This plate mounts a servo motor on its machine and carries the front bearing. Datum: mounting face and axis, seen from the shaft end.
- Machine: spigot 30 h7, 2.5 high; M3 screws on circles of 45 to 46; 40 mm frame.
- Housing: end face 4.5 behind the datum, bore 35.0. It has M1.6 threads at (10, 16.7) and (-10, -16.7) for screws 6 long, heads 3 x 1.6.
- Bearing 22 x 7, rear face 7.5 behind the datum, free to slide, loaded with 136 N across. A wave spring (21.5 across, 2.3 free, 48 N/mm) must press it with a nominal 35 to 40 N.
- Shaft 8 turns in it at 10,000 rpm; IP21 there.
- Four M2.5 bolts at (-10.2, 16.9) and each quarter turn, heads 4.5 x 2, with O-rings 2.5 x 0.6. IP65 at the bolts.
- No head may stand above the mounting face.
- Yearly need: 20,000.

I die cast it in A380 and turn both sides, so that spigot, rear pilot and bearing seat run true. The seat is 22.01 mm, in which the ring can float. It runs 8.5 mm deep: 7 for the bearing and 1.5 for the spring, which is then compressed by 0.8 mm and gives 38 N. That leaves 1.5 mm of metal in front. The shaft passes through 8.4 mm, a plain 0.2 mm gap.

Between seat and pilot the metal would be 6.5 mm thick. A cored ring, 4 mm deep, splits it into walls of about 2 mm.

The bolt heads sit in side notches 2.3 mm deep, 0.3 below the face. Under each, a 3.45 mm bore squeezes the O-ring against the shank while the head rests on metal. The two small screws are counterbored by 2 mm. The mounting holes are slots 3.4 wide and 0.5 longer, to cover both circles.

The part in CadQuery (millimetres):

```python
"""Front flange. The plate with its mounting slots and tie bolt notches; it is the front bearing shield too."""

from math import radians, sqrt, tan
import cadquery as cq

CROWN_R = 200
FLANGE_W, FLANGE_T, FLANGE_CORNER_R = 40, 4.5, 3
EDGE, LEAD_IN = 0.2, 0.3
DRAFT, CORE_DRAFT = 1, 3
SLIP = 0.02
SPIGOT_D, SPIGOT_H = 30, 2.5
MOUNT_HOLE_D, MOUNT_CIRCLES = 3.4, (45, 46)
SHAFT_GAP_D = 8.4  # plain running gap, IP21
TIE_X, TIE_Y = 10.2, 16.9
TIE_PLACES = [(-TIE_X, TIE_Y), (-TIE_Y, -TIE_X), (TIE_X, -TIE_Y), (TIE_Y, TIE_X)]
TIE_HOLE_D = 2.7
TIE_GLAND_D = 3.45
TIE_GLAND_DEPTH = 0.8
NOTCH_W, NOTCH_DEPTH, NOTCH_MOUTH_R = 5.4, 2.3, 1.5
EAR_X = 10
EAR_Y = 16.7
EAR_T = 2.5
FLANGE_SCREW_PLACES = [(EAR_X, EAR_Y), (-EAR_X, -EAR_Y)]
END_SCREW_HOLE = 1.8
FRONT_BEARING, FRONT_BEARING_AT = (8, 22, 7), -7.5
FRONT_SEAT_OVER = 0.01
SPRING_GAP = 1.5
FLANGE_PILOT_D = 35
FLANGE_POCKET_RADII, FLANGE_POCKET_AT = (13, 15.7), -3.5


def lean(height, angle):
    return height * tan(radians(angle))


def turned(outline):
    """A solid of revolution about Z through (diameter, z) points."""
    return cq.Workplane("XZ").polyline([(d / 2, z) for d, z in outline]).close().revolve(360, (0, 0), (0, 1))


def crowned_square(width):
    side = width / 2
    centre = CROWN_R - side
    corner = (sqrt(2 * CROWN_R**2 - centre**2) - centre) / 2
    return (
        cq.Sketch()
        .arc((corner, -corner), (side, 0), (corner, corner))
        .arc((corner, corner), (0, side), (-corner, corner))
        .arc((-corner, corner), (-side, 0), (-corner, -corner))
        .arc((-corner, -corner), (0, -side), (corner, -corner))
        .assemble()
    )


def flange_outline(notched=False):
    outline = crowned_square(FLANGE_W).reset().vertices().fillet(FLANGE_CORNER_R).reset()
    if notched:
        notches = [
            cq.Location((0, 0, 0), (0, 0, 1), angle) * cq.Location((-TIE_X, TIE_Y + NOTCH_W / 2, 0))
            for angle in range(0, 360, 90)
        ]
        outline = outline.push(notches).slot(NOTCH_W, NOTCH_W, 90, mode="s").reset()
        # the notch mouths, not the ends of the corner rounds
        outline = (
            outline.vertices()
            .filter(lambda v: max(abs(v.X), abs(v.Y)) > TIE_Y + 1 and min(abs(v.X), abs(v.Y)) < TIE_X + NOTCH_W / 2 + 1)
            .fillet(NOTCH_MOUTH_R)
            .reset()
        )
    return outline


def flange_seat():
    """From the rear: the seat of bearing and wave spring, then the running gap round the shaft."""
    seat, floor = FRONT_BEARING[1] + FRONT_SEAT_OVER, FRONT_BEARING_AT + FRONT_BEARING[2] + SPRING_GAP
    return [(seat + 2 * LEAD_IN, FRONT_BEARING_AT), (seat, FRONT_BEARING_AT + LEAD_IN), (seat, floor),
            (SHAFT_GAP_D, floor), (SHAFT_GAP_D, SPIGOT_H)]


pilot, (inner, outer) = FLANGE_PILOT_D - SLIP, FLANGE_POCKET_RADII
taper = lean(FLANGE_POCKET_AT - FRONT_BEARING_AT, 2 * CORE_DRAFT)

parting = cq.Workplane("XY", origin=(0, 0, -NOTCH_DEPTH))
rear = parting.placeSketch(flange_outline()).extrude(NOTCH_DEPTH - FLANGE_T, taper=DRAFT)
front = parting.placeSketch(flange_outline(notched=True)).extrude(NOTCH_DEPTH, taper=DRAFT)
flange = rear.union(front).faces("<Z or >Z").edges().fillet(EDGE)

mount_slots = (
    cq.Workplane("XY")
    .polarArray(sum(MOUNT_CIRCLES) / 4, 45, 360, 4)
    .slot2D((MOUNT_CIRCLES[1] - MOUNT_CIRCLES[0]) / 2 + MOUNT_HOLE_D, MOUNT_HOLE_D)
    .extrude(-FLANGE_T)
)
flange = flange.cut(mount_slots)
back = flange.faces("<Z").val()
flange = flange.newObject([edge for hole in back.innerWires() for edge in hole.Edges()]).chamfer(LEAD_IN)

# centring spigot in front, pilot for the housing behind
flange = flange.union(
    turned([(0, 0), (SPIGOT_D, 0), (SPIGOT_D, SPIGOT_H - LEAD_IN), (SPIGOT_D - 2 * LEAD_IN, SPIGOT_H), (0, SPIGOT_H)])
).union(
    turned([(0, -FLANGE_T), (pilot, -FLANGE_T), (pilot, FRONT_BEARING_AT + LEAD_IN),
            (pilot - 2 * LEAD_IN, FRONT_BEARING_AT), (0, FRONT_BEARING_AT)])
)

# cored ring between hub and pilot
core = turned([(2 * inner, FRONT_BEARING_AT), (2 * outer, FRONT_BEARING_AT),
               (2 * (outer - taper), FLANGE_POCKET_AT), (2 * (inner + taper), FLANGE_POCKET_AT)])
flange = flange.cut(core.faces(">Z").edges().fillet(0.8))
flange = flange.cut(turned([(0, FRONT_BEARING_AT), *flange_seat(), (0, SPIGOT_H)]))

result = (
    flange.copyWorkplane(cq.Workplane("XY"))
    .pushPoints(TIE_PLACES)
    .cboreHole(TIE_HOLE_D, TIE_GLAND_D, NOTCH_DEPTH + TIE_GLAND_DEPTH)
    .pushPoints(FLANGE_SCREW_PLACES)
    .cboreHole(END_SCREW_HOLE, TIE_GLAND_D, FLANGE_T - EAR_T)
)
```
